When its air is shut off, a floating granite table sinks and must land on something solid inside each of its five air springs. Design that post.

Measure from the inner face of the spring's lower plate, on the spring's axis. A recess there, 60 mm across and 3 mm deep, locates the post. At working height the upper plate is 84 mm above this face, and it may sink 12 mm. A polyurethane pad, 55 mm across and 8 mm thick, lies on the post and takes the contact.

Rate the post for 70 kN: 7.3 kN of stone, and at most 31 kN from each of two M16 screws that clamp the table down for transport.

The chamber holds clean dry air at up to 4 bar. A 2.5 mm air hole, 45 mm from the axis, must stay open and free of rust. We need 150 posts a year.

The height follows from the stack. The upper plate must land 84 - 12 = 72 mm above the lower one. Less 8 mm of pad, and plus 3 mm in the recess, the post is 67 mm tall.

It is a solid aluminium cylinder, turned from a sawn billet with both ends faced. Bare aluminium sheds no rust into the air hole, so the post needs no coating; steel would.

At 59.8 mm across it leaves 0.1 mm all round in the recess for epoxy, which also holds the pad. The load comes in through the pad: 70 kN over 2,376 mm² is 29 MPa, about a ninth of what 6061-T6 yields at. The post's side stays nearly 14 mm from the edge of the air hole.

A 2 mm chamfer at the top leaves a flat 55.8 mm across, so the whole pad is supported.

The part in build123d (millimetres):

```python
"""Bumper. Origin on the recess's floor, 3 mm below the lower plate's inner face."""

from build123d import *

SPRING_H = 104
SPRING_PLATE_T = 10
FLOAT = 12  # how far the upper plate may sink from working height
BUMPER_D = 60
BUMPER_SEAT = 3
PAD_T = 8
CHAMBER_H = SPRING_H - 2 * SPRING_PLATE_T
BUMPER_H = CHAMBER_H - FLOAT - PAD_T + BUMPER_SEAT
ARRIS = 2
BOND_GAP = 0.1
ON = (Align.CENTER, Align.CENTER, Align.MIN)

with BuildPart() as bumper:
    Cylinder(BUMPER_D / 2 - BOND_GAP, BUMPER_H, align=ON)
    chamfer(bumper.edges().sort_by(Axis.Z)[-1], ARRIS)

result = bumper.part
```
